- Cover round the front of a mobile robot, above the slot through which its safety scanner looks.
- Datum: front face at the upper edge, on the centre line; x rearward, y sideways, heights downward.
- Outline at the upper edge: front face to y = ±190, corner faces to x = 106, y = ±360, then straight back. All of it leans back 5°.
- The side covers begin 38.5 mm behind those last corners.
- The scanner slot begins 175 mm down; nothing may hang into it.
- A steel plate lies 1.5 mm below the upper edge, with M4 threads at x = 15, y = ±125 and x = 63, y = ±263.
- On it stand the cabinet's corner posts, 3 mm steel, 2 mm inside the outline; on the front face they reach in to y = ±156. Each has an opening for a lip, from 74 to 152 mm along the corner face, counted from the side, and up to 1.5 mm above the upper edge.
- Knocks from trolleys; wet cleaning.
- Must come off with hand tools from above, before the cabinet's panels are on.
- 100 a year.

Trolley knocks call for a tough skin that can be beaten straight and repainted, so this is 1.5 mm DC01 steel, laser-cut, bent and powder coated. At 100 a year a press tool has too few parts to serve.

One sheet wraps the whole nose, with no seam at the front. The corners are rolled: 60 mm radius toward the sides, 30 mm at the front. These folds stiffen the lower edge, which stays plain above the scanner slot.

Three lips fold inward along the top, each 24 mm deep: one 280 mm long at the front with two screws, and one 50 mm long on each corner face with one. They are 1.5 mm thick and rest on the plate with their tops level with the upper edge. Separate lips with relief cuts are needed because a continuous flange could not follow the corners on a press brake.

The model, in build123d:

```python
"""Upper nose skirt. X points forward and Z up; the brief's datum lies at (475, 0, 385)."""

import math
from build123d import *

CLEARANCE = {3: 3.4, 4: 4.5, 5: 5.5, 6: 6.6, 8: 9}
UP = (Align.CENTER, Align.CENTER, Align.MIN)
REAR, FRONT, HALF_WIDTH = -480, 475, 360  # outline at the top of the skirts
REAR_HALF, FRONT_HALF, REAR_CORNER, FRONT_CORNER = 205, 190, -372, 369
CORNER_R, NOSE_R = 30, 60
LEAN, CHIN = 5, -3  # the front leans back above the scanner slot and tucks in below it
SKIRT_BOTTOM, SKIRT_TOP, DECK_TOP = 38.5, 385, 700
SKIN = 1.5
SEAM_BACK = 38
LIP, LIP_R, LIP_SCREW_IN = 24, 1.5, 15  # fixing lips of the skirts
SLOT_Z = 197
SLOT_HIGH = 26


def leaning(z, lean=LEAN):
    """How far the front stands ahead of its place at the top of the skirts."""
    return (SKIRT_TOP - min(z, DECK_TOP)) * math.tan(math.radians(lean)) if lean == LEAN else leaning(SLOT_Z + SLOT_HIGH / 2) + (SLOT_Z - SLOT_HIGH / 2 - z) * math.tan(math.radians(lean))


def corners(z, lean=LEAN):
    ahead = leaning(z, lean)
    return [Vector(REAR, 0, z), Vector(REAR, -REAR_HALF, z), Vector(REAR_CORNER, -HALF_WIDTH, z), Vector(FRONT_CORNER + ahead, -HALF_WIDTH, z), Vector(FRONT + ahead, -FRONT_HALF, z), Vector(FRONT + ahead, 0, z)]


def wall_plane(k, lean=LEAN):
    """Outer face from corner k to the next: X along it, Y up it, Z outward, and the origin on corner k at the top of the skirts."""
    a, b = corners(SKIRT_TOP, lean)[k:k + 2]
    return Plane(a, x_dir=b - a, z_dir=(b - a).cross(corners(SKIRT_TOP + 100, lean)[k + 1] - b))


REAR_WALL, REAR_BEVEL, SIDE_WALL, FRONT_BEVEL, FRONT_WALL = (wall_plane(k) for k in range(5))


def flat(wall, point):
    at = wall.to_local_coords(point)
    return at.X, at.Y


def side_point(x, z):
    return Vector(x, -HALF_WIDTH, z)


def inset(points, by):
    """A path, moved to its left."""
    normals = [Vector(0, 0, 1).cross(b - a).normalized() for a, b in zip(points, points[1:])]
    return [p + (m + n) * (by / (1 + m.dot(n))) for p, m, n in zip(points, normals[:1] + normals, normals + normals[-1:])]


def rounded_path(points, radii):
    """Lines and arcs through the points, rounded at each inner corner."""
    edges, last = [], points[0]
    for a, b, c, r in zip(points, points[1:], points[2:], radii):
        u, v = (b - a).normalized(), (c - b).normalized()
        reach = r * math.tan(math.radians(u.get_angle(v)) / 2)
        edges += [Edge.make_line(last, b - u * reach), Edge.make_tangent_arc(b - u * reach, u, b + v * reach)]
        last = b + v * reach
    return edges + [Edge.make_line(last, points[-1])]


def wall_strip(points, radii, deep, thick, lean=0.0):
    """Section of a sheet that follows the outline, so deep under the outer face, square to its leaning bends."""
    plane = Plane((0, 0, points[0].Z), x_dir=polar_xz(lean), z_dir=polar_xz(lean + 90))
    path = [Vector(*flat(plane, p)) for p in points]
    outer, inner = inset(path, deep), inset(path, deep + thick)
    with BuildSketch(plane) as strip:
        with BuildLine():
            add(rounded_path(outer, [r - deep for r in radii]) + rounded_path(inner, [r - deep - thick for r in radii]))
            Line(outer[0], inner[0])
            Line(outer[-1], inner[-1])
        make_face()
    return strip.sketch


def polar_xz(angle):
    return math.cos(math.radians(angle)), 0, math.sin(math.radians(angle))


def keep(z0, z1):
    with Locations((0, 0, z0)):
        Box(2000, 2000, z1 - z0, align=UP, mode=Mode.INTERSECT)


SLOT_EDGES = (SLOT_Z - SLOT_HIGH / 2, SLOT_Z + SLOT_HIGH / 2)
SIDE_LIP, NOSE_LIP, CHEEK_LIP = (-210, 210), (-140, 140), (80, 130)  # where the lips run along the walls


def lip_screws(a, b, outward, z):
    """One screw in a short lip, a pair in a longer one, and two pairs in the longest."""
    long, along, inward = (b - a).length, (b - a).normalized(), Vector(-outward.X, -outward.Y).normalized()
    spots = [p for step in [LIP_SCREW_IN, 100][:round(long / 200)] for p in (a + along * step, b - along * step)] or [(a + b) / 2]
    return [Vector(p.X, p.Y, z) + inward * LIP_SCREW_IN for p in spots]


def mirrored(v, side):
    """From the side toward -Y to the given one."""
    return Vector(v.X, -side * v.Y, v.Z)


def lips(z):
    """The fixing lips at one height: the ends of each on the outer face, and that face's normal."""
    lean = LEAN if z == SKIRT_TOP else CHIN
    nose, cheek = FRONT + leaning(z, lean), wall_plane(3, lean)
    a, b = (corners(z, lean)[3] + cheek.x_dir * along for along in CHEEK_LIP)
    side = [(side_point(SIDE_LIP[0], z), side_point(SIDE_LIP[1], z), SIDE_WALL.z_dir)]
    front = [(Vector(nose, NOSE_LIP[0], z), Vector(nose, NOSE_LIP[1], z), Vector(polar_xz(lean)))]
    cheeks = [tuple(mirrored(v, hand) for v in (a, b, cheek.z_dir)) for hand in (-1, 1)]
    return {"side": side * (z != SLOT_EDGES[0]), "front": front * (z != SLOT_EDGES[0]) + cheeks * (z != SKIRT_BOTTOM)}


def bend_lips(which, z):
    """Folds a skirt's lips inward, each between two relief cuts."""
    up, r = -1 if z == SKIRT_BOTTOM else 1, SKIN + LIP_R
    for a, b, out in lips(z)[which]:
        edge = Vector(0, 0, up) - out * out.Z * up
        edge, wide = edge.normalized(), (b - a).length
        root = Plane((a + b) / 2 + edge * ((out.Z - up) * r / edge.Z), x_dir=-out, z_dir=edge.cross(out))
        turn = math.radians(edge.get_angle(Vector(-out.X, -out.Y)))
        across, ahead = Vector(-math.cos(turn), math.sin(turn)), Vector(math.sin(turn), math.cos(turn))
        outer, inner = Vector(r, 0) + across * r, Vector(r, 0) + across * LIP_R
        with Locations(root):
            Box(4 * r, 4 * r, wide + 2 * SKIN, align=(Align.CENTER, Align.MIN, Align.CENTER), mode=Mode.SUBTRACT)
            with Locations((0, 0, (wide + SKIN) / 2), (0, 0, -(wide + SKIN) / 2)):
                Box(4 * r, 2 * SKIN, SKIN, mode=Mode.SUBTRACT)
        with BuildSketch(root) as profile:
            with BuildLine():
                TangentArc((0, 0), outer, tangent=(0, 1))
                Polyline(outer, outer + ahead * (LIP - r), inner + ahead * (LIP - r), inner)
                TangentArc((SKIN, 0), inner, tangent=(0, 1))
                Line((0, 0), (SKIN, 0))
            make_face()
        extrude(profile.sketch, wide / 2, both=True)
        with Locations(*lip_screws(a, b, out, z)):
            Cylinder(CLEARANCE[4] / 2, 4 * SKIN, mode=Mode.SUBTRACT)


def nose_strip(z, lean):
    edge = corners(z, lean)
    half = [edge[3] - Vector(SEAM_BACK, 0), *edge[3:5]]
    return wall_strip(half + [Vector(p.X, -p.Y, z) for p in half[::-1]], (NOSE_R, CORNER_R, CORNER_R, NOSE_R), 0, SKIN, lean)


with BuildPart() as skirt:
    extrude(nose_strip(SKIRT_TOP, LEAN), 300, both=True)
    keep(SLOT_EDGES[1], SKIRT_TOP)
    bend_lips("front", SKIRT_TOP)

result = skirt.part
```
